Hold a sealed camera so that it can't turn by more than 1° in any direction, yet comes out backward with one hand tool. Its case is 26 × 26 × 18.5 mm with 3.5 mm corners, and an 18 mm lens head stands 14.5 mm out of its front; the lens sees 190°, and a plug 11 mm across leaves the back. From the lens axis at the case's front face, a bracket's flat tabs lie 22.5 mm below. Their M3 screws enter 4.5 mm upward, one 9 mm left and 20.15 mm behind, the other 9 mm right and 7.4 mm behind, as seen from the rear. A lens may be knocked with 10 N. Indoor use, light colour, 30 a year, no moulds.

The case is located by shape, so that lost clamping doesn't lose the aim. A 90° V holds its lower corners, two ledges under its flat side stop roll, and a 0.6 mm lip behind leaves 0.2 mm of play: about 0.6° over the 19 mm flat width. An M5 set screw in a roof insert presses it down.

To get in, the case rises 0.8 mm over the lip. The pocket has 1.5 mm above it, and the 20 mm lens hole has 1 mm round the lens. The front wall is 3.6 mm, so the lens stands 10.9 mm out.

It is printed in ivory ABS, front face down. The pocket then opens upward, the lip's 45° slope needs no support, and the set screw bends the 7 mm roof along its layers. The floor is 8 mm thick, for M3 inserts in holes 6.3 mm deep. The roof also has a 4.2 mm hole and a dimple.

The part in CadQuery (millimetres):

```python
"""Housing: x to the right and y up as seen from behind, z backward. The lens axis is x = y = 0, and z = 0 is the housing's front face, 3.6 mm ahead of the case's."""

import math
import cadquery as cq

INSERT_D = 4
INSERT_HOLE_DEPTH = 6.3
TAB_HOLE_X = 9
TABS = ((-1, 5.75), (1, -7))  # side, and place behind a line that lies HOUSING_FRONT behind the front face
HOUSING_W, HOUSING_H, HOUSING_D = 35, 44, 30
HOUSING_TOP_R, HOUSING_FOOT_R, HOUSING_EDGE = 5, 1.5, 1.3
FRONT_EDGE, FRONT_BLEND = 1, 2  # the round front edge starts at 45 degrees from the printer's bed
HOUSING_FRONT = 18
LENS_HEIGHT, FRONT_WALL, LENS_HOLE_D = 22.5, 3.6, 20
POCKET_W, POCKET_H, POCKET_R, POCKET_LEAD = 27, 29, 2.5, 0.5
LIP_H = 0.6
LIP_LAND = 0.5
LIP_LEAD = 1
LIP_PLAY = 0.2
LEDGE_X = 7  # from here outward a ledge lies under each side of the module's flat underside and keeps it from rolling
SET_SCREW_Z = (7, 23.5)
SPARE_SCREW_HOLE_D = 4.2
ROOF_INSERT_D = 6
DIMPLE_AT, DIMPLE_D, DIMPLE_DEPTH = (-7, 13.5), 2, 0.8
SETBACK = {"front": 5, "rear": 0, "left": 0, "right": 0}  # how far each module's seat lies back in its housing
BODY_W = 26
BODY_L = 18.5
BODY_R = 3.5
HOUSING_TOP = HOUSING_H - LENS_HEIGHT
POCKET_TOP = POCKET_H / 2
VEE = BODY_W - BODY_R * (2 - math.sqrt(2))  # the point of the V that the module's lower corners lie in, below the lens axis


def clamp_z(setback):
    """The hole in the roof that takes the set screw."""
    return SET_SCREW_Z[setback > 0]


setback = SETBACK["rear"]

seat = FRONT_WALL + setback
lip, crest = seat + BODY_L + LIP_PLAY, LIP_H - BODY_W / 2
lip_end = lip + LIP_H + LIP_LAND

housing = (
    cq.Workplane("XY")
    .center(0, HOUSING_H / 2 - LENS_HEIGHT)
    .rect(HOUSING_W, HOUSING_H)
    .extrude(HOUSING_D)
    .edges("|Z and >Y").fillet(HOUSING_TOP_R)
    .edges("|Z and <Y").fillet(HOUSING_FOOT_R)
    .edges(">Z").fillet(HOUSING_EDGE)
    .edges("<Z").chamfer(FRONT_EDGE)
    .edges().filter(lambda e: abs(e.Center().z - FRONT_EDGE) < 0.01).fillet(FRONT_BLEND)
)

pocket = (
    cq.Workplane("XY", origin=(0, 0, seat))
    .rect(POCKET_W, POCKET_H)
    .extrude(HOUSING_D)
    .edges("|Z").fillet(POCKET_R)
)
pocket_rim = cq.selectors.BoxSelector(
    (-POCKET_W / 2 - 0.1, -POCKET_TOP - 0.1, HOUSING_D - 0.1),
    (POCKET_W / 2 + 0.1, POCKET_TOP + 0.1, HOUSING_D + 0.1),
)
housing = housing.cut(pocket).faces(">Z").edges(pocket_rim).chamfer(POCKET_LEAD)

# the two flanks of the V, each with its ledge
flank = (
    cq.Workplane("XY", origin=(0, 0, seat))
    .polyline([
        (LEDGE_X, -POCKET_TOP),
        (POCKET_W / 2, -POCKET_TOP),
        (POCKET_W / 2, POCKET_W / 2 - VEE),
        (VEE - BODY_W / 2, -BODY_W / 2),
        (LEDGE_X, -BODY_W / 2),
    ])
    .close()
    .extrude(lip_end - seat)
)
housing = housing.union(flank).union(flank.mirror("YZ"))

# the lip: its slopes lead the module in and out, and print without support
lip_bar = (
    cq.Workplane("YZ")
    .polyline([
        (-POCKET_TOP, lip + BODY_W / 2 - POCKET_TOP),
        (crest, lip + LIP_H),
        (crest, lip_end),
        (-POCKET_TOP, lip_end + LIP_LEAD),
    ])
    .close()
    .extrude(POCKET_W / 2, both=True)
)
housing = housing.union(lip_bar)

housing = housing.cut(cq.Workplane("XY").circle(LENS_HOLE_D / 2).extrude(seat))

roof = cq.Workplane("ZX", origin=(0, HOUSING_TOP, 0))  # its points are (z, x)
for z in SET_SCREW_Z:
    housing = (
        housing.copyWorkplane(roof)
        .pushPoints([(z, 0)])
        .hole(ROOF_INSERT_D if z == clamp_z(setback) else SPARE_SCREW_HOLE_D, HOUSING_TOP - POCKET_TOP)
    )
dimple_x, dimple_z = DIMPLE_AT
housing = housing.copyWorkplane(roof).pushPoints([(dimple_z, dimple_x)]).hole(DIMPLE_D, DIMPLE_DEPTH)

housing = (
    housing.copyWorkplane(cq.Workplane("XZ", origin=(0, -LENS_HEIGHT, 0)))
    .pushPoints([(side * TAB_HOLE_X, HOUSING_FRONT + z) for side, z in TABS])
    .hole(INSERT_D, INSERT_HOLE_DEPTH)
)

result = housing
```
